Design the body of a gantry's base axis, 1,760 mm long. Measure from the middle of its width, its underside and its motor end.

It lies on a flat table, held by M8 screws from below at ±84. Two 23 mm rails sit at ±84, 45 up, with M6 every 60 mm; they must be parallel and carry up to 3 kN a guide block. Two screw supports stand 40 up, at 123 to 160 and 1,550 to 1,584 along. Each has four M6 and two 6 mm dowels at ±42 and a tongue 69.8 wide, 3 deep, and takes a 7.3 kN end blow. The end plates need four M8 at ±42 and ±84, 21 up, and two dowels at ±84, 36 up. Cable trays hang on M6 screws, 20 up the side.

Two shorter axes share the section and are bolted by their backs. That makes 400 bodies a year, 200 of them this one. We can pay for one special tool.

One section for 400 bodies a year justifies a die, so the body is extruded in 6063-T6, sawn and anodised. It is 210 mm wide.

Five T-slots at 42 mm pitch run along the back. They take M8 nuts anywhere, so the same section suits the table and the shorter axes. A smaller slot in each side takes the trays' M6 nuts.

The screws decide where metal stays. Webs 13 mm thick stand under the support pads at ±42. The edges under the rails are solid apart from the slots, the screw cores and a hollow that reaches 5 mm under each rail's inner side, 10 mm or more below the seat. Elsewhere hollows save weight. Four 6.8 mm cores are extruded along the body, so the end plates' M8 threads need only tapping.

An extruded face is not true enough for rails. The seats, their 3 mm shoulders and the support pads are therefore milled in one set-up, and each rail is pushed against its shoulder. A trough 70 mm wide takes the supports' tongues with 0.1 mm a side. The dowel holes beside it take the end blow.

The model, in build123d:

```python
"""Y profile."""

import math
from typing import NamedTuple
from build123d import *

PITCH = {3: 0.5, 4: 0.7, 5: 0.8, 6: 1, 8: 1.25}
TAP_DRILL = {3: 2.5, 4: 3.3, 5: 4.2, 6: 5, 8: 6.8}
THREAD_DEPTH = {4: 8, 5: 10, 6: 14, 8: 16}
DRILL_PAST = 2  # pitches of drilled hole under a thread
DOWEL_D = 6
DOWEL_HOLE = 9
DOWEL_DRILL, DOWEL_PAST = 5.8, 1
EDGE_BREAK = 0.3  # on other cut edges that a hand meets
PLATE_T = 20
PROFILE_W, DECK_Z = 210, 38
SLOT_PITCH = 42
BACK_SLOT = (10.2, 4.5, 17, 10.5, 13.5)  # slot 10 for T-slot nuts: mouth, lip, room, depth of its flanks, depth
SIDE_SLOT = (6.2, 3, 12, 7, 9.2)  # slot 6 for T-slot nuts, likewise
SIDE_SLOT_Z = 20
WALL, WEB, PROFILE_R = 3, 13, 1
PORT_Z, PORT_THREAD = 21, 22
PORT_X = [k * SLOT_PITCH for k in (-2, -1, 1, 2)]
RAIL_X = 2 * SLOT_PITCH
SEAT_Z, SEAT_W, SHOULDER = 45, 26, 3  # rail seats, each with a shoulder; milled in one set-up, these make the rails parallel
PAD_Z, PAD_X, PAD_THREAD = 40, SLOT_PITCH, 11.5  # pads for the screw's supports
TROUGH_W, TROUGH_Z = 70, 30
END_DOWEL_Z = 36
BACK_DOWEL_X = 99  # in the solid edge of the back: squares a module on what carries it
RAIL_W = 23
RAIL_PITCH = 60
BLOCK_ACROSS = 35
CARRIAGE_L = 215
TOOL_GRID = 2 * SLOT_PITCH  # the tool face's M8 holes


class Slide(NamedTuple):
    """A carriage and its four guide blocks; sizes are along the rails."""

    name: str
    length: float
    tool_y: float
    block_y: float
    block_l: float  # its steel body
    block_pitch: float  # its screws
    housing_y: float  # the nut housing from its middle
    land: float  # its tool face over the end plates

    @property
    def tool_holes(self):
        return [(i * TOOL_GRID, j * self.tool_y) for j in (-1, 0, 1) for i in (-1, 0, 1) if i or j]

    @property
    def blocks(self):
        return [(i * RAIL_X, j * self.block_y) for j in (-1, 1) for i in (-1, 1)]

    @property
    def block_screws(self):
        return [(x + i * BLOCK_ACROSS / 2, y + j * self.block_pitch / 2) for x, y in self.blocks for i in (-1, 1) for j in (-1, 1)]

    @property
    def housing_screws(self):
        return [(x, self.housing_y + s) for x, s in HOUSING_SCREWS]

    @property
    def housing_dowels(self):
        return [(x, self.housing_y + s) for x, s in HOUSING_DOWELS]


LONG = Slide("Long", CARRIAGE_L, TOOL_GRID, 55, 78.6, 50, 22, 0)
SHOULDER_Y = 167
HOUSING_L = 40
HOUSING_SCREWS = [(i * PAD_X, j * 12) for i in (-1, 1) for j in (-1, 1)]
HOUSING_DOWELS = [(-35, 0), (35, 0)]
OVERTRAVEL = {"Y": 40, "X": 20, "Z": 20}  # between each end of the rated stroke and the buffers, for the buyer's limit switches
BUFFER_L = 35
BEARING_W = 12
SPACER_L = 11
TONGUE_H = 3
SPIGOT_L = 4.5
COVER_GAP = 0.5  # under its flange, so that the spigot clamps the outer rings
FIXED_L, FLOATING_L = 37, 34
FLOATING_SEAT = 31
FLOAT = 1
SUPPORT_SCREW_END = 7  # four screws hold a support down; two dowels between them take the thrust and the buffers' blow
BEARINGS_Y = SHOULDER_Y - SPACER_L - 2 * BEARING_W
COVER_Y = BEARINGS_Y - SPIGOT_L
FIXED_Y = COVER_Y + COVER_GAP
FRAME_T = 2
BASE_SPAN = 740
BRIDGE_Y = 823
Y_LENGTH = 1800


def support_screws(length):
    return (SUPPORT_SCREW_END, length - SUPPORT_SCREW_END)


class Module(NamedTuple):
    name: str
    kind: str
    slide: Slide
    at: Location
    length: float
    stroke: float  # as rated
    carriage: float  # its middle from the motor face
    nut_side: int  # the base carriages are turned round, and their fixed supports set back, which leaves room for their longer bellows
    setback: float
    folds: tuple
    fixed: str
    moving: str
    back_dowels: tuple = ()  # from the motor face

    @property
    def profile(self):
        return self.length - 2 * PLATE_T

    @property
    def travel(self):  # from buffer to buffer
        return self.stroke + 2 * OVERTRAVEL[self.kind]

    @property
    def nut(self):  # the housing's face under the nut's flange
        return self.carriage + self.nut_side * self.slide.housing_y - HOUSING_L / 2

    @property
    def back(self):  # travel left toward the motor
        return self.nut - BUFFER_L - self.setback - FIXED_Y - FIXED_L

    @property
    def floating(self):  # the floating support's face
        return self.nut - self.back + self.travel + HOUSING_L + BUFFER_L

    @property
    def thread(self):
        return self.floating + FLOATING_SEAT - FLOAT - BEARING_W - SHOULDER_Y - self.setback

    @property
    def rail_holes(self):  # along the profile
        count = int((self.profile - RAIL_PITCH) // RAIL_PITCH) + 1
        return [self.profile / 2 + (k - (count - 1) / 2) * RAIL_PITCH for k in range(count)]

    @property
    def supports(self):  # along the profile: start and length of the two
        return (FIXED_Y + self.setback - PLATE_T, FIXED_L), (self.floating - PLATE_T, FLOATING_L)

    @property
    def pad_holes(self):
        return [start + s for start, length in self.supports for s in support_screws(length)]

    @property
    def pad_dowels(self):
        return [start + length / 2 for start, length in self.supports]

    @property
    def bellows(self):  # start and length of the two
        start, far = PLATE_T + FRAME_T, self.carriage + self.slide.length / 2 + FRAME_T
        return (start, self.carriage - self.slide.length / 2 - FRAME_T - start), (far, self.length - start - far)

    def way(self, x, y, z):
        return [round(v, 6) for v in (self.at * Pos(x, y, z)).position - self.at.position]

    def point(self, x, y, z):
        return [round(v, 3) for v in (self.at * Pos(x, y, z)).position]


RIGHT = Module("right base", "Y", LONG, Pos(BASE_SPAN / 2, 0, 0), Y_LENGTH, 1200, BRIDGE_Y, -1, 15, (36, 38), "frame", "bridge")


def tapped(d, depth=None):
    """Blind tapped holes at the current locations."""
    depth = depth or THREAD_DEPTH[d]
    Hole(d / 2, depth)
    Hole(TAP_DRILL[d] / 2, depth + DRILL_PAST * PITCH[d])


def dowelled(reamed=DOWEL_HOLE):
    Hole(DOWEL_D / 2, reamed)
    Hole(DOWEL_DRILL / 2, DOWEL_HOLE + DOWEL_PAST)


def broken_edge(length):
    """Breaks a square edge that runs along X through each current location."""
    Box(length, math.sqrt(2) * EDGE_BREAK, math.sqrt(2) * EDGE_BREAK, rotation=(45, 0, 0), mode=Mode.SUBTRACT)


def facing(way, points, along=None):
    """Locations at these points whose holes are drilled from that side."""
    return Locations(*[Plane(origin=p, x_dir=along, z_dir=way).location for p in points])


def mirrored(half):
    return half + [(-x, y) for x, y in reversed(half) if x]


def slot_outline(sizes):
    mouth, lip, room, flank, depth = sizes
    return mirrored([(mouth / 2, -1), (mouth / 2, lip), (room / 2, lip), (room / 2, flank), (room / 2 - (depth - flank), depth)])


def profile_section(stock=0):
    """The section; as extruded, its seats and pads carry stock for milling."""
    seat_in, seat_out, pad_in, pad_out = RAIL_X - RAIL_W / 2 - SHOULDER, RAIL_X + SEAT_W / 2, TROUGH_W / 2 - stock, PAD_X + WEB / 2 + 1
    slope, room, flank, roof = PAD_Z - TONGUE_H - 2 - TROUGH_Z, BACK_SLOT[2] / 2 + WALL, BACK_SLOT[3] + 1, BACK_SLOT[4] + WALL
    haunch = roof - flank
    with BuildSketch() as section:
        Polygon(*mirrored([(PROFILE_W / 2, 0), (PROFILE_W / 2, DECK_Z), (seat_out, DECK_Z), (seat_out, SEAT_Z + stock), (seat_in, SEAT_Z + stock), (seat_in, DECK_Z), (pad_out, DECK_Z),
                           (pad_out, PAD_Z + stock), (pad_in, PAD_Z + stock), (pad_in, PAD_Z - TONGUE_H - 1), (TROUGH_W / 2 - 1, PAD_Z - TONGUE_H - 1), (TROUGH_W / 2 - 2 - slope, TROUGH_Z)]), align=None)
        with Locations(*[(k * (seat_in + (SHOULDER + stock) / 2), SEAT_Z) for k in (-1, 1)]):  # the rails' shoulders
            Rectangle(SHOULDER + stock, SHOULDER, align=(Align.CENTER, Align.MIN))
        with GridLocations(SLOT_PITCH, 1, 5, 1):
            Polygon(*slot_outline(BACK_SLOT), align=None, mode=Mode.SUBTRACT)
        with Locations(Location((PROFILE_W / 2, SIDE_SLOT_Z), 90), Location((-PROFILE_W / 2, SIDE_SLOT_Z), -90)):
            Polygon(*slot_outline(SIDE_SLOT), align=None, mode=Mode.SUBTRACT)
        inner = [(WALL / 2, roof), (room - haunch, roof), (room, flank), (room, WALL), (PAD_X - room, WALL), (PAD_X - room, flank), (PAD_X - WEB / 2, roof), (PAD_X - WEB / 2, TROUGH_Z - WALL), (WALL / 2, TROUGH_Z - WALL)]
        outer = [(PAD_X + WEB / 2, roof), (PAD_X + room, flank), (PAD_X + room, WALL), (RAIL_X - room, WALL), (RAIL_X - room, flank), (RAIL_X - WEB / 2, roof),
                 (RAIL_X - WEB / 2, DECK_Z - WALL - haunch), (RAIL_X - room, DECK_Z - WALL), (PAD_X + WEB / 2, DECK_Z - WALL)]
        for void in (inner, outer):
            Polygon(*void, align=None, mode=Mode.SUBTRACT)
            Polygon(*[(-x, z) for x, z in reversed(void)], align=None, mode=Mode.SUBTRACT)
        fillet(section.vertices().filter_by(lambda v: v.Y < 0.1 or abs(v.X) > PROFILE_W / 2 - 0.1), PROFILE_R)
        fillet([v for wire in section.face().inner_wires() for v in wire.vertices()], PROFILE_R)
        with Locations(*[(x, PORT_Z) for x in PORT_X]):
            Circle(TAP_DRILL[8] / 2, mode=Mode.SUBTRACT)
    return section.sketch


module = RIGHT

with BuildPart() as profile:
    extrude(Plane.YZ * profile_section(), module.profile, dir=(1, 0, 0))
    with Locations(*[Pos(s, 0, 0) * Rot(0, 0, 90) for s in (0, module.profile)]):  # the ends of its back lie open beside the plates' chamfers
        broken_edge(PROFILE_W)
    with Locations(*[(s, y, SEAT_Z) for s in module.rail_holes for y in (-RAIL_X, RAIL_X)]):
        tapped(6)
    with Locations(*[(s, y, PAD_Z) for s in module.pad_holes for y in (-PAD_X, PAD_X)]):
        tapped(6, PAD_THREAD)
    with Locations(*[(s, y, PAD_Z) for s in module.pad_dowels for y in (-PAD_X, PAD_X)]):
        dowelled(DOWEL_HOLE + DOWEL_PAST)
    for s in module.back_dowels:
        with facing((0, 0, -1), [(s - PLATE_T, -BACK_DOWEL_X, 0)]):
            dowelled(DOWEL_HOLE + DOWEL_PAST)
    for s, way in ((0, -1), (module.profile, 1)):
        with facing((way, 0, 0), [(s, y, PORT_Z) for y in PORT_X]):
            Hole(8 / 2, PORT_THREAD)
        with facing((way, 0, 0), [(s, y, END_DOWEL_Z) for y in (-RAIL_X, RAIL_X)]):
            dowelled(DOWEL_HOLE + DOWEL_PAST)

result = profile.part
```
